Job: the upper half of a clamp that holds a landing skid's cross tube under the belly of a 130 kg aircraft.

Take the tube's axis as datum. The tube is 14 mm in diameter and runs across the aircraft. The flat belly lies 11.47 mm above the axis. A lower clamp half closes from below. Two M5 screws pass both halves, 14 mm ahead of and behind the axis, and pull into threads inside the belly. Each is tightened to 2.5 kN.

In a 2 g landing with half the load on this tube, each clamp takes 640 N upward. The tube is a spring and must not slip or be dented. Wet grass, grit and salt dust. 40 a year.

The belly and the tube fix the height, so what remains is a small saddle that must seat truly on both. I mill it from 7075 plate, then tumble and anodise it against salt.

The groove has the tube's own 7 mm radius, so the tube is held over nearly half its girth. The block starts 0.5 mm above the axis. With the same gap on the other half, the halves close on the tube and not on each other.

It is 20 mm long along the tube. The tube bears the pull of both screws, 5 kN, and the landing load on top: at most (5000 + 640) / (14 x 20) = 20 MPa, which dents nothing. Across, it is 44 mm, which leaves 5.2 mm outside each 5.5 mm screw hole and 4.2 mm between hole and groove. Above the tube 4.5 mm of metal remains. The outer corners have 1 mm chamfers.

The part in CadQuery (millimetres):

```python
"""Rear gear block."""

import math

import cadquery as cq

STANCE_Z, STANCE_PITCH = 458, 1.5
CLEAR = {3: 3.4, 4: 4.5, 5: 5.5, 6: 6.6, 8: 9.0}
WING_Z = 48
SPLIT = 0.5
RIM_Z = WING_Z
TUB_DEPTH = 172
BELLY_Z = RIM_Z - TUB_DEPTH
ARCH_D = 14
ARCH_TOP = 313
ARCH_Y = -362
GEAR_CLAMP = (44, 20)
GEAR_BOLT_Y = 14

pitch = math.radians(STANCE_PITCH)
arch_z = (ARCH_TOP - STANCE_Z) * math.cos(pitch) - ARCH_Y * math.sin(pitch)
height = BELLY_Z - arch_z

arch = cq.Workplane("XY").circle(ARCH_D / 2).extrude(GEAR_CLAMP[1], both=True)

result = (
    cq.Workplane("XY", origin=(0, SPLIT, 0))
    .box(GEAR_CLAMP[0], height - SPLIT, GEAR_CLAMP[1], centered=(True, False, True))
    .edges("|Z")
    .chamfer(1)
    .cut(arch)
    .copyWorkplane(cq.Workplane("ZX", origin=(0, height, 0)))
    .pushPoints([(0, -GEAR_BOLT_Y), (0, GEAR_BOLT_Y)])
    .hole(CLEAR[5], height + 3)
)
```
